This part carries a microscope's XY stage on its focus slide. Zero is its top face on the optical axis; x points to the operator.

- Stage: 90 N, centre of mass up to 50 mm off the axis. It stands on four levelling pads at x ±64, y ±53, 16 across, each with an M10 x 0.75 stem 7.5 long.
- Slide: vertical face at x 53, 70 wide; 18 thick, top at z -10. Beside it, from y ±46.6 to ±56.6, stand two fixed rails, with their faces at x 53 too and their tops at z -60.
- Two springs, 12 across, push up at x 38, y ±30, z -52. Rods of 8 inside them reach z -17 when the stage is lowest.
- The part sinks 28 mm. A cover below has its top at z -41, with an opening 126 wide, whose front corners are cut off from x 46.5, y ±63 to x 54, y ±55.5; a floor lies at z -84, and a wall at x -84.
- Leave a well at least 50 across on the axis for a later condenser.

It is wiped with alcohol. 600 a year.

Two clearances set the section. Lowered by 28, whatever is wider than the cover's opening must stay above z -41, so the top is a flange 9.5 thick, with 3.5 to spare. The body below is 124 wide and ends at z -52, 4 above the floor at the lowest point.

The seat is stepped to clear the fixed rails. Flat at x 53 over the body's whole width, out to about y ±54, it would run along their faces with no gap from 8 mm down. So outside y ±40 it is milled 1 mm back, from z -10 to its lower end, and passes the rails with 1 mm to spare; the slide's own face ends at y ±35.

The weight rests on the slide's top through a ledge at z -10, not on screws. Four M5 screws only resist tipping: 90 N x 103 mm = 9.3 N m, about 107 N in each upper screw.

The top is 158 x 146, enough to surround the pads. Deep pockets, open upward, take out metal and leave a 7 mm floor; the well narrows to 58. Bores of 9, 38 deep, clear the rods.

A356, gravity die cast: 600 a year repay a simple metal mould, which gives cleaner ribs than sand. Top, slide seat, pad threads and spring bores are machined, and the rest is painted.

The part in CadQuery (millimetres):

```python
"""Stage carrier. Its top is z = 0. The well takes the condenser of the transmitted-light version."""

from math import atan2, cos, degrees, radians, sin, sqrt, tan
import cadquery as cq

X, Z = cq.Vector(1, 0, 0), cq.Vector(0, 0, 1)
SIDES = (-1, 1)


def polar(r, angle, *z):
    return (r * cos(radians(angle)), r * sin(radians(angle)), *z)


def pairs(*points):
    """Each point on the left and on the right of the machine."""
    return [(x, side * y, z) for x, y, z in points for side in SIDES]


PITCH = {2: 0.4, 2.5: 0.45, 3: 0.5, 4: 0.7, 5: 0.8, 6: 1, 8: 1.25}
STOCK = 3
OUTER_DRAFT = 1
DRAFT = 1.5
CARRIER_Z, CARRIER_L, CARRIER_W, CARRIER_FLANGE, CARRIER_H = 192, 158, 146, 9.5, 52
CARRIER_REAR, CARRIER_HALF = -82, 62
PADS, PAD_D, PAD_SINK, PAD_THREAD, PAD_L = pairs((-64, 53, 0), (64, 53, 0)), 16, 1.5, 10, 7.5
WELL_SEAT_Z, WELL_SPOT_D, WELL_PAD = -6, 6, (41.5, 51.5, -4, 4)
WELL_POSTS = [polar(36, a, WELL_SEAT_Z) for a in (65, 180, 295)]
CARRIER_HOLES = [([(74.5, 0, 0)], 6, CARRIER_FLANGE), ([(-75.5, 0, 0)], 5, 8), (pairs((72.5, 44, 0)), 4, 6)]  # places, diameter, depth
FINE_PITCH = 0.75
SLIDE_X, SLIDE_T, SLIDE_HALF, SLIDE_TOP = 53, 18, 45, 182
SLIDE_FRONT = SLIDE_X + SLIDE_T
SEAT_HALF, SEAT_RELIEF = 40, 1  # outside this half width the slide's seat is set back, clear of the fixed rails
CARRIER_SCREWS = pairs((SLIDE_X, 18, 158), (SLIDE_X, 18, 174))
BLOCK_FOOT = 24
SPRING_SEATS = pairs((38, 30, BLOCK_FOOT))
ROD_D = 8
ROD_BORE_L = 38


def outline(points, z=0):
    """A closed outline: (u, v) is a corner, (u, v, r) a rounded one, and (u, v, "arc") a point on an arc between its neighbours."""
    corner = lambda k: cq.Vector(*points[k % len(points)][:2], z)
    edges = [cq.Edge.makeThreePointArc(corner(k - 1), corner(k), corner(k + 1)) if p[-1] == "arc" else cq.Edge.makeLine(corner(k), corner(k + 1))
             for k, p in enumerate(points) if points[(k + 1) % len(points)][-1] != "arc"]
    face = cq.Face.makeFromWires(cq.Wire.assembleEdges(edges))
    for u, v, r in (p for p in points if len(p) == 3 and p[2] not in ("arc", 0)):
        nearest = min(face.Vertices(), key=lambda vertex: (vertex.Center() - cq.Vector(u, v, z)).Length)
        face = face.fillet2D(r, [nearest])
    return face


def oblong(u0, u1, v0, v1, r=0):
    return [(u0, v0, r), (u1, v0, r), (u1, v1, r), (u0, v1, r)]


def both_sides(points):
    """An outline from its half at v > 0."""
    return [*points, *[(p[0], -p[1], *p[2:]) for p in reversed(points) if p[1]]]


def tapered(plans, z0, z1, angle=DRAFT, edge=0):
    """Pads, ribs or pockets that narrow from z0 to z1, where their edges may be rounded."""
    solids = []
    for plan in plans:
        one = cq.Workplane(obj=cq.Solid.extrudeLinear(outline(plan, z0), cq.Vector(0, 0, z1 - z0), angle))
        if edge:
            one = one.faces(">Z" if z1 > z0 else "<Z").edges().fillet(edge)
        solids.append(one.val())
    return cq.Workplane().newObject(solids)


def ledge_section(z, inset):
    """The ledge at a height, with its sides moved in; its back is inside the wall of the well."""
    r, corner_r, back = 34.3, 1.5, cq.Vector(*polar(1, 30), 0)
    ends = []
    for inner, outer, turn in ((polar(r, 8), polar(44, 6), 1), (polar(r, 49), polar(44, 54), -1)):
        start = cq.Vector(*inner, 0)
        along = (cq.Vector(*outer, 0) - start).normalized()
        across = Z.cross(along) * turn
        offset = start.dot(across) + corner_r
        centre = across * offset + along * sqrt((r + corner_r) ** 2 - offset**2)
        rounding = corner_r - inset
        front = centre - centre.normalized() * rounding
        middle = centre - (across + centre.normalized()).normalized() * rounding
        flank = centre - across * rounding
        rear = flank + along * ((42 - flank.dot(back)) / along.dot(back))
        ends.append([(front.x, front.y), (middle.x, middle.y, "arc"), (flank.x, flank.y), (rear.x, rear.y)])
    return outline([*ends[0], *reversed(ends[1]), (*polar(r + inset, 28), "arc")], z).outerWire()


def flat_sided(solid):
    """A lofted solid with true planes for its straight sides."""
    faces = []
    for face in solid.Faces():
        if face.geomType() not in ("PLANE", "CONE"):
            a, b, c, d = sorted((v.toTuple() for v in face.Vertices()), key=lambda p: (round(p[2], 3), p[0]))
            face = cq.Face.makeFromWires(cq.Wire.makePolygon([cq.Vector(*p) for p in (a, b, d, c)], close=True))
        faces.append(face)
    return cq.Solid.makeSolid(cq.Shell.makeShell(faces))


def drilled(body, places, along, d, depth):
    return body.cut(cq.Workplane().newObject([cq.Solid.makeCylinder(d / 2, depth, cq.Vector(*p), along) for p in places]))


def tapped(body, places, along, m, depth):
    """Blind threads, with the core hole three pitches deeper."""
    body = drilled(body, places, along, m - PITCH[m], depth + 3 * PITCH[m])
    return drilled(body, places, along, m, depth)


def well_joints(body, *parts):
    """The edges in the well along which the parts of a body meet."""
    well = cq.selectors.BoxSelector((-42, -42, -45.5), (42, 42, -4.5))
    own = cq.Compound.makeCompound([e for part in parts for e in part.edges(well).vals()])
    return body.edges(well).filter(lambda e: own.distance(cq.Vertex.makeVertex(*e.positionAt(0.5).toTuple())) > 0.01)


CARRIER_PARTING = [(CARRIER_REAR, -26), (-CARRIER_L / 2, -CARRIER_FLANGE)]


def carrier_casting():
    """Parted under the flange, with 2 of stock on the top and on the seat of the slide."""
    x, y = CARRIER_L / 2, CARRIER_W / 2
    bays = [(-54, -41), (-34.5, -22), (-15.5, -2.5), (3.5, 21.5), (27, 46)]
    deep = [*[oblong(*bay, 42, 58, 2.5) for bay in bays], oblong(-56, -45, 14, 36.5, 2.5), oblong(-72.5, -63, 3, 17.5, 2.5)]
    shallow = [*[oblong(*bay, 63.5, 68.5, 2) for bay in [(-60.5, -41), *bays[1:]]], oblong(-72.5, -63, 22.5, 42.5, 2), oblong(-73, -66.5, 62, 68.5, 2), oblong(66, 73.5, 62, 68.5, 2),
               [(-40, 31, 1), (-32.5, 30, 1), (-24, 37, 1), (-40, 37, 1)], [(51, 42, 1.5), (60, 42, 1), (51, 50, 1)],
               [(51, 54, 1), (54, 56, 2), (56.5, 60, 2), (61, 62.5, 1.5), (61, 68.5, 2), (51, 68.5, 2)]]
    twice = lambda plans: [[(p[0], side * p[1], *p[2:]) for p in plan] for plan in plans for side in SIDES]
    body = both_sides([(CARRIER_REAR, CARRIER_HALF - 7), (CARRIER_REAR + 4, CARRIER_HALF), (SLIDE_X - 7, CARRIER_HALF), (SLIDE_X + 2.5, CARRIER_HALF - 9.5)])
    post = tapered([oblong(31.8, 44, -4.2, 4.2, 4)], -45, -5.5, OUTER_DRAFT).val()

    part = tapered([both_sides([(-x, y - 3), (3 - x, y), (x - 3, y), (x, y - 3)])], -CARRIER_FLANGE, 2)
    part = part.union(tapered([oblong(SLIDE_X - 3, SLIDE_FRONT, -SLIDE_HALF, SLIDE_HALF, 3)], -CARRIER_FLANGE, SLIDE_TOP - CARRIER_Z - 2, 10))  # rests on the slide's top
    part = part.edges(cq.selectors.BoxSelector((SLIDE_X - 4, -SLIDE_HALF - 1, -CARRIER_FLANGE - 0.1), (SLIDE_FRONT + 1, SLIDE_HALF + 1, 0.1 - CARRIER_FLANGE))).fillet(2)
    part = part.union(tapered([body], -CARRIER_FLANGE, -CARRIER_H, OUTER_DRAFT))
    part = part.cut(cq.Workplane("XZ", origin=(0, y, 0)).polyline([*CARRIER_PARTING, (CARRIER_REAR - 1, -CARRIER_FLANGE)]).close().extrude(CARRIER_W))
    part = part.edges(cq.selectors.BoxSelector((10 - x, 5 - y, -CARRIER_FLANGE - STOCK), (SLIDE_X + STOCK, y - 5, 1 - CARRIER_FLANGE))).fillet(2)
    part = part.cut(tapered([oblong(-56, -45, -8.5, 8.5, 2.5), *twice(deep)], 2, 7 - CARRIER_H, edge=1.2))
    part = part.cut(tapered(twice(shallow), 2, -4, 3, edge=0.6))
    part = part.cut(tapered(twice([oblong(-75, -61, 23, 54, 3)]), -CARRIER_H, -16, edge=1.5))  # the rear corners are cored from below

    well = (
        cq.Workplane("XZ")
        .polyline([(0, 2), (39.6, 2), (38.4, -44), (29.3, -44), (29, -CARRIER_H), (0, -CARRIER_H)])
        .close()
        .revolve(360, (0, 0, 0), (0, 1, 0))
        .edges(cq.selectors.RadiusNthSelector(-2))
        .fillet(3)
    )
    part = part.cut(well)
    ledge = flat_sided(cq.Solid.makeLoft([ledge_section(-45, 0), ledge_section(-7, 38 * tan(radians(OUTER_DRAFT)))], True))  # along the front of the well
    ledges = cq.Workplane().newObject([ledge, ledge.mirror("XZ")])
    part = well_joints(part.union(ledges), part, ledges).fillet(1.2)
    posts = cq.Workplane().newObject([post.rotate(cq.Vector(0, 0, 0), Z, degrees(atan2(v, u))) for u, v, w in WELL_POSTS])
    part = well_joints(part.union(posts), part, posts).filter(lambda e: e.BoundingBox().zlen > 30).fillet(1.5)
    part = part.cut(tapered([oblong(30, 53.5, -5.5, 5.5, 2)], 2, WELL_SEAT_Z + 1.2, 3, edge=1))
    return part.cut(tapered([oblong(8, 21.7, -36.8, 36.8, 1)], 2, -5.5))


part = carrier_casting()
part = part.cut(cq.Workplane("XY").box(180, 180, STOCK, centered=(True, True, False)))
part = part.cut(cq.Workplane("XY", origin=(SLIDE_X, -90, -CARRIER_H)).box(90 - SLIDE_X, 180, SLIDE_TOP - CARRIER_Z + CARRIER_H, centered=False))
for side in SIDES:  # the fixed rails pass here when the stage is lowered
    part = part.cut(cq.Workplane("XY", origin=(SLIDE_X, side * (SEAT_HALF + 25), -CARRIER_H)).box(2 * SEAT_RELIEF, 50, SLIDE_TOP - CARRIER_Z + CARRIER_H, centered=(True, True, False)))
part = drilled(part, WELL_POSTS, Z, WELL_SPOT_D, 1)
part = part.cut(tapered([oblong(*WELL_PAD, 2.2)], WELL_SEAT_Z, WELL_SEAT_Z + 2, 0))
part = tapped(part, WELL_POSTS, -Z, 2, 4)
for places, d, depth in CARRIER_HOLES:
    part = drilled(part, places, -Z, d, depth)
for d, depth in ((PAD_D + 1, PAD_SINK), (PAD_THREAD, PAD_L + 4), (PAD_THREAD - FINE_PITCH, PAD_L + 5.5)):  # M10 x 0.75
    part = drilled(part, PADS, -Z, d, depth)
part = tapped(part, [(x, y, z - CARRIER_Z) for x, y, z in CARRIER_SCREWS], -X, 5, 10)
part = drilled(part, [(x, y, -CARRIER_H) for x, y, z in SPRING_SEATS], Z, ROD_D + 1, ROD_BORE_L)

result = part
```
